- Four of these hold a small motor's plate at a fixed distance behind a reducer's carrier, inside a robot's forearm.
- Distance between the carrier's face and the plate's near face: 45 mm.
- Carrier: M4 threads at x = ±30, y = -18 and 8, from the reducer's axis.
- Plate: 4 mm thick, with slots 4.5 wide at the same places. It slides in y to tension the belt, then is clamped.
- The belt runs between the posts, up to 20 mm either side of the axis in x.
- Load: 105 N belt pull along y, and a motor of 0.8 kg that is shaken with the arm.
- Dry, closed room.
- 1,200 a year.

A plain spacer tube is enough: one long M4 screw passes through plate and post into the carrier, and clamps all three. The post is turned and drilled from 6061-T6 bar, parted off and faced to 45 mm. Facing matters, since the four lengths set how square the motor stands to its belt.

The diameter is 10 mm. It leaves 30 - 5 - 20 = 5 mm to the belt, and more face than an M4 head of 7 mm for the plate to rest on. The bore is 4.5 mm.

With both ends clamped, each post bends under 105 / 4 × 45 / 2 = 590 Nmm. Over a section modulus of 94 mm³ that is 6 MPa, and the plate moves by less than 0.01 mm, so the belt keeps its tension. The outer edges are broken by 0.3 mm.

The part in build123d (millimetres):

```python
"""Motor post."""

from types import SimpleNamespace as Sizes
from build123d import *

CLEAR = {3: 3.4, 4: 4.5, 5: 5.5, 6: 6.6, 8: 9, 10: 11, 16: 18}


def grid(xs, ys):
    return [(x, y) for x in xs for y in ys]


POST = Sizes(d=10, length=45, spots=grid((-30, 30), (-18, 8)))


def turned(profile, at=Plane.XY):
    """The solid that a half section of (radius, level) sweeps about a plane's axis."""
    return at * Solid.revolve(Face(Wire.make_polygon([(r, 0, z) for r, z in profile])), 360, Axis.Z)


def drills(*patterns):
    """What the drills and taps take out. Threads stand at their major diameter."""
    tools = []
    for h in patterns:
        profile = [(0, 1), (h.d / 2, 1), (h.d / 2, -h.depth - 0.5), (0, -h.depth - 0.5)]
        if h.kind in ("tapped", "dowel"):
            r = (h.d - (h.pitch if h.kind == "tapped" else 0.2)) / 2
            profile[2:] = [(h.d / 2, -h.depth), (r, -h.depth), (r, -h.drilled), (0, -h.drilled - 0.36 * r)]
        elif h.kind == "blind":
            profile[2:] = [(h.d / 2, -h.depth), (0, -h.depth - 0.3 * h.d)]
        tools += [place * turned(profile) for place in h.places()]
    return tools


def lathe_work(outside, inside=None, *holes):
    inside = inside or [(0, outside[0][1]), (0, outside[-1][1])]
    with BuildPart() as piece:
        with BuildSketch(Plane.XZ):
            Polygon(*outside, *inside[::-1], align=None)
        revolve(axis=Axis.Z)
        if holes:
            add(drills(*holes), mode=Mode.SUBTRACT)
    return piece.part


POST_OUTSIDE = [(POST.d / 2 - 0.3, 0), (POST.d / 2, 0.3), (POST.d / 2, POST.length - 0.3), (POST.d / 2 - 0.3, POST.length)]

result = lathe_work(POST_OUTSIDE, [(CLEAR[4] / 2, 0), (CLEAR[4] / 2, POST.length)])
```
